- This shelf holds an Uno R3 controller inside a stack of plates on a small robot. We need 1,000 a year, at low cost.
- All positions are from the shelf's centre, with x toward the USB end.
- Controller holes: (20.46, -24.13), (-30.3, -8.9), (-30.3, 19) and (21.7, 24.13). At the first three the board stands on 6 mm round nylon posts, whose M3 studs are 6 mm long and take 2.4 mm nuts underneath.
- Frame posts, M3 and 5 mm across flats, clamp the shelf at (±54, ±25.5) with about 100 N each.
- Wires pass upward at both ends, near x = ±49.5 and from y = -7 to 13.5: at the left up to 5.6 mm thick, with plugs of 15.1 x 4.3 mm, at the right 2.6 mm.
- A battery lies 11 mm below.
- The boards weigh 55 g. Solder joints face the shelf, so it must not conduct.

The nylon studs settle the thickness. A 6 mm stud through a 3 mm plate leaves 3 mm, enough for the whole 2.4 mm nut; a 5 mm plate would leave 1 mm. With only 55 g to carry, 3 mm is also stiff enough.

Acrylic insulates, and laser cutting makes the outline and all openings without a tool.

The plate measures 115 x 58 mm with 4 mm corners. That width leaves 3.2 mm of material outside the controller holes nearest the edge. All the round holes are 3.4 mm, for M3 studs with a little play. I cut the controller's fourth hole as well, though no post stands there.

A 6.5 x 28 mm slot at each end takes the wires, and the left one passes their plugs. It leaves 4.75 mm of plate outside it. The slot's corners are rounded to 2 mm, because a sharp inside corner starts cracks in acrylic.

The part in FreeCAD (millimetres):

```python
"""Controller deck."""

import FreeCAD as App
import Part
from FreeCAD import Vector

M3_CLEAR = 3.4
DECK_L, DECK_W, DECK_T, DECK_R = 115, 58, 3, 4
POST_X, POST_Y = 54, 25.5
END_SLOT_X, END_SLOT_L, END_SLOT_W, SLOT_R = 49.5, 28, 6.5, 2
ROW_Y = 24.13
UNO_HOLES = [(20.46, -ROW_Y), (-30.3, -8.9), (-30.3, 19), (21.7, ROW_Y)]
SIDES = (1, -1)
CORNERS = [(a * POST_X, b * POST_Y) for a in SIDES for b in SIDES]


def rounded_plate(x, length, width, radius):
    """Plate of deck thickness centred on (x, 0), with rounded corners."""
    plate = Part.makeBox(length, width, DECK_T, Vector(x - length / 2, -width / 2, 0))
    uprights = [e for e in plate.Edges if e.BoundBox.ZLength > DECK_T / 2]
    return plate.makeFillet(radius, uprights)


def m3_holes(points):
    return [Part.makeCylinder(M3_CLEAR / 2, DECK_T, Vector(x, y, 0)) for x, y in points]


def deck_blank():
    """Outline, frame post holes and cable slots."""
    blank = rounded_plate(0, DECK_L, DECK_W, DECK_R)
    slots = [rounded_plate(a * END_SLOT_X, END_SLOT_W, END_SLOT_L, SLOT_R) for a in SIDES]
    return blank.cut(m3_holes(CORNERS) + slots)


deck = deck_blank().cut(m3_holes(UNO_HOLES))

result = deck
Part.show(result)
```
